Inside the tip of a pallet fork, a 70 g photo-eye has to look forward from between two small rollers. Take the fork's tip, its centre line and the underside of its 5 mm top plate as datum. The eye is an M18 × 1 barrel 70 mm long, its axis 20 mm down and its face 12 mm back. Four countersunk M5 × 10 screws come through the top plate 32 and 56 mm back, 34 mm to each side. The rollers, 60 mm across and 20 mm wide, turn 42 mm back and 37 mm down, centred 32 mm to each side, between lugs whose inner faces are 43 mm out. Floors are gritty, and 400 are needed a year.

The rollers leave 7 mm under the fork's top and 44 mm between them, so the bracket is an angle: a plate lying over the rollers and a tongue hanging between them. Both are 5 mm S235, which clears the rollers by 2 mm and gives the M5 screws a full diameter of thread.

The plate is 84 mm wide, 1 mm short of each lug, and reaches all four screws. The tongue is 30 mm wide, 7 mm from either roller, with 6 mm of metal beside the M18 thread. It hangs 67 to 72 mm behind the tip, near the barrel's rear end, where a lock nut can reach from behind.

It is laser-cut, bent once with 5 mm inside radius, drilled 17 mm for the eye, and tapped. The eye's hole ends 1.5 mm from the bend, which would pull it out of round if it were cut with the outline. Zinc plating rather than paint keeps the threads clean.

CAD program (build123d, mm):

```python
"""Tip bracket. The fork's tip lies at x = -1100, its centre line at y = 0 and the underside of its top plate at z = 80; +x points back from the tip."""

import math
from build123d import *

SIDES = (-1, 1)
FORK_T = 5
FORK_TOP = 85
TIP_SCREWS = [(x, s * 34) for x in (-1068, -1044) for s in SIDES]
TIP_EYE_Z, TIP_FLANGE_X, TIP_T, TIP_TONGUE = 60, -1028, 5, 30


def profile(plane, *corners):
    """A polygon on a plane; a corner (u, v, r) is rounded."""
    edges, ends = [], []
    for a, b, c in zip(corners[-1:] + corners[:-1], corners, corners[1:] + corners[:1]):
        here = Vector(*b[:2])
        back, on = (Vector(*a[:2]) - here).normalized(), (Vector(*c[:2]) - here).normalized()
        r, half = b[2] if len(b) > 2 else 0, math.radians(back.get_angle(on)) / 2
        ends.append((here + back * (r / math.tan(half)), here + (back + on).normalized() * (r / math.sin(half) - r), here + on * (r / math.tan(half)), r))
    for (start, middle, end, r), following in zip(ends, ends[1:] + ends[:1]):
        edges += [Edge.make_three_point_arc(start, middle, end)] if r else []
        edges += [Edge.make_line(end, following[0])] if (following[0] - end).length > 1e-6 else []
    face = Face(Wire(edges))
    return plane * (face if face.normal_at().Z > 0 else -face)


def oblong(plane, centre, size, r=0):
    """A rectangle about a centre, with rounded corners."""
    return profile(plane, *[(centre[0] + a * size[0] / 2, centre[1] + b * size[1] / 2, r) for a, b in ((-1, -1), (1, -1), (1, 1), (-1, 1))])


def span(plane, u, v, r=0):
    """A rectangle from u[0] to u[1] and v[0] to v[1]."""
    return oblong(plane, (sum(u) / 2, sum(v) / 2), (abs(u[1] - u[0]), abs(v[1] - v[0])), r)


def folded(plane, t, r, *path):
    """The section of sheet t thick, bent with inside radius r; the path is one face, and the metal lies to its left."""
    points = [Vector(*p) for p in path]
    left = [(b - a).normalized().rotate(Axis.Z, 90) for a, b in zip(points, points[1:])]
    near, far = [], []
    for point, a, b in zip(points, left[:1] + left, left + left[-1:]):
        turn, other = a.cross(b).Z, point + (a + b) * (t / (1 + a.dot(b)))
        near.append((point.X, point.Y, 0 if abs(turn) < 1e-9 else r + t * (turn > 0)))
        far.append((other.X, other.Y, 0 if abs(turn) < 1e-9 else r + t * (turn < 0)))
    return profile(plane, *near, *far[::-1])


def at_z(z):
    return Plane.XY.offset(z)


def spots(plane, points):
    return [plane.location * Pos(u, v) for u, v in points]


def holes(plane, points, d, depth=None):
    """Holes into the face on this plane, against its normal; without a depth, right through."""
    with Locations(*spots(plane, points)):
        Cylinder(d / 2, depth or 3000, align=(Align.CENTER, Align.CENTER, Align.MAX if depth else Align.CENTER), mode=Mode.SUBTRACT)


top = FORK_TOP - FORK_T
with BuildPart() as bracket:
    extrude(folded(Plane.XZ, TIP_T, TIP_T, (TIP_FLANGE_X, TIP_EYE_Z - 20), (TIP_FLANGE_X, top), (TIP_FLANGE_X - 48, top)), TIP_TONGUE / 2, both=True)
    extrude(span(at_z(top - TIP_T), (TIP_FLANGE_X - 48, TIP_FLANGE_X - 2 * TIP_T), (-42, 42), 2), TIP_T)
    holes(Plane.XY, TIP_SCREWS, 5)
    holes(Plane.YZ, [(0, TIP_EYE_Z)], 18)

result = bracket.part
```
